Two 20 mm square steel posts, with axes 200 mm apart, form one side of a cabinet frame, and this piece joins their tops. Each post ends in a 45° cut: its outer face runs up to the top of the frame and its inner face stops 20 mm lower. The corners are at eye level and should look closed. Two people lift the 22 kg unit by these pieces, one on each side, so each takes about 110 N. There are two in every cabinet, 40,000 a year, and the room is steamy.

The posts' cuts call for the same section with matching mitres: 20 x 20 x 1 mm S235 tube, 220 mm long on top and 180 mm underneath. A square-cut rung between the posts would be simpler to saw, but it would leave open tube ends on top that need caps.

Lifting is a light load. Even as a simple beam, 110 x 200/4/434 gives 13 MPa. The mitres are MIG welded, dressed flush and powder coated. The rung needs no vent of its own because its open ends lead into the posts.

CAD program (CadQuery, mm):

```python
"""Top rung. It lies along Z from the front post's outer face, with its top toward -Y."""

import cadquery as cq

TUBE, WALL = 20, 1
FRAME_FRONT, FRAME_REAR = 15, 215  # axes of the posts
RUNG_L = FRAME_REAR - FRAME_FRONT - TUBE

bore = (
    cq.Workplane("XY")
    .rect(TUBE - 2 * WALL, TUBE - 2 * WALL)
    .extrude(RUNG_L + 2 * TUBE)
    .edges("|Z")
    .fillet(1)
)

rung = (
    cq.Workplane("YZ")
    .polyline(
        [
            (-TUBE / 2, 0),
            (TUBE / 2, TUBE),
            (TUBE / 2, RUNG_L + TUBE),
            (-TUBE / 2, RUNG_L + 2 * TUBE),
        ]
    )
    .close()
    .extrude(TUBE / 2, both=True)
    .edges("|Z")
    .fillet(WALL + 1)
    .cut(bore)
)

result = rung
```
